To keep a tall 20 kg robot from toppling sideways, a foot hangs just off the floor on each side. Design the member that joins the foot to the frame.

At both ends it is held between pairs of 2 mm plates spaced 20 mm apart, by M4 bolts through both plates. From the uppermost bolt, the four bolts lie on one line sloping down and outward at 45°, at 0, 28, 283 and 310 mm. The uppermost is 251.5 mm above the floor. The foot's roller touches the floor 171 mm further out than the second bolt.

Worst case: the whole weight, 200 N, lands on one foot. The lower end must stay at least 15.5 mm off the floor, to clear the glide, a plastic block between the foot's plates right under it. Bolts will be retightened at the hall by students. The quantity is four a year.

The plates leave 20 mm, so a 20 x 20 x 1.5 mm tube of 6063-T6 fills the gap with no packing. It is sawn square and drilled in a jig.

The largest moment is at the second bolt: 200 N × 0.171 m = 34 N m. The bolt holes lie on the neutral axis and hardly weaken the tube, which keeps about 633 mm³. That gives 54 MPa, about a third of the alloy's yield.

The length is 335 mm, with 12 mm beyond the top bolt and 13 mm beyond the bottom one. The lowest corner then stays 16 mm above the floor. That clears the glide by only 0.5 mm, so the tube must not be sawn long.

Two bolts at each end keep the tube from swinging even if they work loose. The play in their holes still lets the angle shift by up to 2° either way, or 6 mm at the foot, and only friction holds it within that. So a 2 mm shim is laid under the roller while the upper two are tightened. Each 4.5 mm hole is opened to 6.1 mm in one wall to admit a crush sleeve, so repeated tightening cannot collapse the walls.

The part in CadQuery (millimetres):

```python
"""Outrigger. It lies along x, which runs down the slope from the tube's upper end, 12 mm before the uppermost bolt; the bolts run along y."""

import cadquery as cq

TUBE, TUBE_WALL = 20, 1.5
CLEAR = {2: 2.4, 3: 3.4, 4: 4.5, 5: 5.5}
CRUSH_TUBE = {4: (6, 0.8), 5: (8, 1.2)}  # outside and wall of the crush sleeves for M4 and M5
CRUSH_HOLE = {d: outside + 0.1 for d, (outside, _) in CRUSH_TUBE.items()}
OUTRIGGER_L = 335
OUTRIGGER_BOLTS = (12, 40, 295, 322)


def square(size, wall, length):
    """Square tube along x."""
    return (
        cq.Workplane("YZ")
        .rect(size, size)
        .rect(size - 2 * wall, size - 2 * wall)
        .extrude(length)
    )


def sleeved(places, size=4):
    """Bolt holes through a tube; the wall on the +y side is opened for a crush sleeve."""
    bolts = cq.Workplane("XZ", origin=(0, TUBE / 2, 0)).pushPoints([(x, 0) for x in places])
    through = bolts.circle(CLEAR[size] / 2).extrude(TUBE)
    sleeves = bolts.circle(CRUSH_HOLE[size] / 2).extrude(TUBE / 2)
    return through.union(sleeves)


result = square(TUBE, TUBE_WALL, OUTRIGGER_L).cut(sleeved(OUTRIGGER_BOLTS))
```
